- Ties the keeper of a bolt lock to a guard door's steel frame, so that the plastic pane carries no lock load.
- Datum: the inner lower corner of the door frame; x along the bottom bar, z up, y back from the pane's rear face. Both frame bars are stainless, 10 mm deep.
- The keeper covers x = 14 to 72 and z = 22 to 40. It has holes for M5 screws at x = 24 and 50, z = 31, put in from the back. They reach 4.5 mm beyond it.
- The keeper's 9 mm hole lies 7 mm above its foot. The 6 mm bolt runs at y = 11.5 and enters near x = 67.
- The lock's body begins at x = 74.
- Pull on the bolt: 600 N, along y.
- Washed daily; 25 a year.

Bolt height decides the thickness. A 5 mm plate puts the keeper's hole at 5 + 7 = 12 mm, 0.5 from the bolt's axis and inside the 1.5 mm of play. It also gives the M5 threads one diameter, which uses the screws' whole reach and needs no nut against the pane.

The plate is 72 x 45 mm. It fills the frame corner, supports the whole keeper, and stops 2 mm short of the lock. Two edges lie against the bars and can be welded. Held at its lower edge alone, the plate would bend there at 600 x 31 / 300 = 62 MPa, where 304 yields at 210. The welds are thinner than the plate: fillets from the back with a 3 mm throat, as the front must stay flush for the pane. So both edges are welded all along, and brace each other. The far end of the lower weld then holds 600 x 67 / 72 = 558 N and the top of the side weld 600 x 31 / 45 = 413 N, while the corner holds 371 N the other way. Even on 10 mm of weld, 558 N gives only 558 / (10 x 3) = 19 MPa.

Stainless 304 welds to the frame and stands washing. The outline, with 2 mm corners, is laser-cut, and the two holes are then tapped.

The model, in FreeCAD:

```python
"""Keeper plate. The origin is the middle of the face toward the pane: x runs as in the brief, y points down and z back.
The frame's inner corner lies at x = -36, y = 22.5."""

import FreeCAD as App
import Part
from FreeCAD import Vector

DOOR_IN = 3
DOOR_LOW = 800
BAR_W = 25
LOCK_Z = 856
STRIKE_X = 70
KEEPER = (72, 45, 5)
KEEPER_SCREWS = (-18, 8)

KEEPER_X, KEEPER_Z = DOOR_IN + BAR_W + KEEPER[0] / 2, DOOR_LOW + BAR_W + KEEPER[1] / 2

w, h, t = KEEPER
r = 2
d = 5

piece = Part.makeBox(w, h, t, Vector(-w / 2, -h / 2, 0))
piece = piece.makeFillet(r, [e for e in piece.Edges if e.BoundBox.ZLength > t / 2])

for u in KEEPER_SCREWS:
    spot = Vector(STRIKE_X + u - KEEPER_X, KEEPER_Z - LOCK_Z, 0)
    piece = piece.cut(Part.makeCylinder(d / 2, t, spot))

result = piece
Part.show(result)
```
